A toy of 60 g walks on two legs, and at each step it stands on one foot alone. Design the left foot; we need 100,000 a year.

Datum: the point on the floor under the hip axis, on the toy's middle plane.
- The shin's flat sole is 3.77 mm above the floor. Two tabs hang 2.8 mm below it, centred 5.2 and 9.4 mm ahead of the datum. Each is 2.2 mm long fore and aft and spans 15.3 to 20.3 mm to the left. The buyer pushes the foot on by hand.
- The weight comes down near the middle plane, up to 5 mm ahead of the datum, and rocks fore and aft.
- The right foot also reaches under the body. It circles this one, about 16 mm ahead or behind when level with it, and 6 mm or more above or below at mid-step. Its outer side begins 13.6 mm right of the middle plane.

Smooth floors, dry.

The shin stands some 18 mm left of where the weight falls, so the foot must reach across under the body and still let the other foot through. A plate would block it. A U does not: an outer rail under the shin, and two bars that run to 11.6 mm beyond the middle plane, 2.0 mm short of the other foot's rail.

The foot extends 18.2 mm ahead of the hip, which leaves 13 mm in front of the weight, and 27.6 mm behind it against the rocking.

Each bar is 5 mm wide and 2.4 mm high, hollowed from below to 1.2 mm walls. If the toy rocks on to one bar, that bends at the start of its hollow under 0.59 N × 13.6 mm = 8 N mm, less than 4 MPa.

The tabs' slots grip by 0.1 mm on the long sides only, over the last 1.2 mm. ABS is tough enough for that repeated push fit, and moulding forms the open-bottomed frame in a plain two-part tool.

The part in CadQuery (millimetres):

```python
"""Left foot."""

import math
import cadquery as cq

WALL = 1.2
DRAFT = 1.0
GRIP = 0.1  # push fits, across narrow lands and ridges that crush
GRIP_LENGTH, GUIDE_PLAY = 1.2, 0.05  # a bore that the buyer pushes on grips so far back from the pin's tip
LEAD_IN = 0.3
CRANK_AT = (-2.0, 36.0)  # crank axis: x, height
THROW = 4.3
CRANK_ANGLE = -80  # left crank pin; the right one is opposite


def polar(length, angle, origin=(0, 0)):
    return (origin[0] + length * math.cos(math.radians(angle)), origin[1] + length * math.sin(math.radians(angle)))


def turned(point, angle, origin=(0, 0)):
    return polar(math.hypot(*point), math.degrees(math.atan2(point[1], point[0])) + angle, origin)


RELIEF = 0.5  # height of the bevel round the rail's top
LEG_Z = 15.3
SHIN = [(-3.6, -12.5), (-7.4, -22, 8), (-12, -25.6, 4), (-15.6, -26.4, 0.8), (-15.8, -28), (-2, -28), (6.4, -15, 3), (2.8, -9.6, 1.5)]
TAB_XS, TAB_SIZE, TAB_WIDTH, TAB_LENGTH = (-9.4, -5.2), 2.2, 5.0, 2.8
FOOT_FRONT, FOOT_BACK, FOOT_OUT, FOOT_IN = -18.2, 27.6, -22.2, 11.6
RAIL_WIDTH, RAIL_PAD_Y, BAR_WIDTH, BAR_HEIGHT = 5.6, -13.6, 5.0, 2.4
LEFT_HIP = polar(THROW, CRANK_ANGLE, CRANK_AT)
SOLE = min(corner[1] for corner in SHIN)
RAIL_HEIGHT = LEFT_HIP[1] + SOLE


def sketch(shape, z=0.0, inset=0.0):
    """An outline with round corners at height z, drawn in by inset."""
    path = cq.Workplane("XY", origin=(0, 0, z))
    points = [cq.Vector(corner[0], corner[1], 0) for corner in shape]
    for k, point in enumerate(points):
        come, go = (point - points[k - 1]).normalized(), (points[(k + 1) % len(points)] - point).normalized()
        turn = math.atan2(come.cross(go).z, come.dot(go))
        inward = cq.Vector(0, 0, 1).cross(come + go).normalized()
        point = point + inward * (inset / math.cos(turn / 2))
        rounded = len(shape[k]) > 2 and shape[k][2] > 0
        start = point
        if rounded:
            radius = max(shape[k][2] - math.copysign(1, turn) * inset, 0.2)
            leg, rise = radius * math.tan(abs(turn) / 2), math.copysign(radius / math.cos(turn / 2) - radius, turn)
            start = point - come * leg
        path = path.lineTo(start.x, start.y) if k else path.moveTo(start.x, start.y)
        if rounded:
            path = path.threePointArc(point + inward * rise, point + go * leg)
    return path.close()


def loft(lower, upper):
    return cq.Workplane(obj=cq.Solid.makeLoft([lower.val(), upper.val()], True))


def drafted(shape, root, tip, draft=DRAFT, inset=0.0):
    """The shape extruded from root to tip, where it is smaller by the draft."""
    foot = sketch(shape, root, inset)
    if not draft:
        return foot.extrude(tip - root)
    return loft(foot, sketch(shape, tip, inset + taper(tip - root, draft)))


def taper(length, draft=DRAFT):
    return abs(length) * math.tan(math.radians(draft))


def ridged(x0, x1, y0, y1, grip=GRIP):
    """A hole that grips a flat tab on a ridge in each long side and guides its ends"""
    middle, outline = ((x0 + x1) / 2, (y0 + y1) / 2), []
    for k in range(4):
        depth, length = ((x1 - x0) / 2, (y1 - y0) / 2)[::-1 if k % 2 else 1]
        land = depth + (-grip if length > depth else GUIDE_PLAY) / 2
        corners = [(land, -length / 3), (land, length / 3), (depth + GRIP / 2, length + GRIP / 2)]
        outline += [turned(corner, 90 * k, middle) for corner in corners]
    return outline


def push_bore(body, sizes, mouth, tip, floor, length=GRIP_LENGTH):
    """A guide from the mouth, then a ramp up to the lands, which grip the pin near its tip and run on to the floor."""
    seat, guide, way = ridged(*sizes), ridged(*sizes, grip=-GUIDE_PLAY), math.copysign(1, tip - mouth)
    lands = tip - way * length
    ramp = lands - way * LEAD_IN
    return (
        body.cut(drafted(guide, mouth, ramp, 0))
        .cut(loft(sketch(guide, ramp), sketch(seat, lands)))
        .cut(drafted(seat, lands, floor, 0))
    )


def rectangle(x0, x1, y0, y1, radius=0):
    return [(x0, y0, radius), (x1, y0, radius), (x1, y1, radius), (x0, y1, radius)]


inner = FOOT_OUT + RAIL_WIDTH
rail = [(FOOT_FRONT, FOOT_OUT + 1.5), (FOOT_FRONT + 1.5, FOOT_OUT), (FOOT_BACK - 1.5, FOOT_OUT), (FOOT_BACK, FOOT_OUT + 1.5), (FOOT_BACK, RAIL_PAD_Y, 0.8), (FOOT_BACK - 6.5, RAIL_PAD_Y),
        (FOOT_BACK - 10, inner), (1, inner), (-2, RAIL_PAD_Y), (FOOT_FRONT, RAIL_PAD_Y, 0.8)]
frame = drafted(rail, 0, RAIL_HEIGHT - RELIEF).union(
    drafted(rail, RAIL_HEIGHT - RELIEF, RAIL_HEIGHT, 45, taper(RAIL_HEIGHT - RELIEF))
)

bars = [rectangle(x, x + BAR_WIDTH, inner, FOOT_IN, 1.3) for x in (FOOT_FRONT + 0.3, FOOT_BACK - BAR_WIDTH - 0.8)]
for bar in bars:
    hollow = rectangle(bar[0][0], bar[1][0], RAIL_PAD_Y - WALL, FOOT_IN, 1.8)
    frame = (
        frame.union(drafted(bar, 0, BAR_HEIGHT - 0.9))
        .union(drafted(bar, BAR_HEIGHT - 0.9, BAR_HEIGHT, 45, taper(BAR_HEIGHT - 0.9)))
        .cut(drafted(hollow, 0, BAR_HEIGHT - WALL, inset=WALL))
    )

sockets = drafted(rectangle(TAB_XS[0] - TAB_SIZE / 2 - WALL, TAB_XS[1] + TAB_SIZE / 2 + WALL, FOOT_OUT, 0), RAIL_HEIGHT, -1)
frame = frame.cut(drafted(rail, 0, RAIL_HEIGHT - WALL, inset=WALL).cut(sockets))

for x in TAB_XS:
    tab = (x - TAB_SIZE / 2, x + TAB_SIZE / 2, -LEG_Z - TAB_WIDTH, -LEG_Z)
    frame = push_bore(frame, tab, RAIL_HEIGHT, RAIL_HEIGHT - TAB_LENGTH, 0)
    frame = frame.cut(drafted(ridged(*tab), RAIL_HEIGHT, RAIL_HEIGHT - LEAD_IN, 45, -LEAD_IN))

result = frame
```
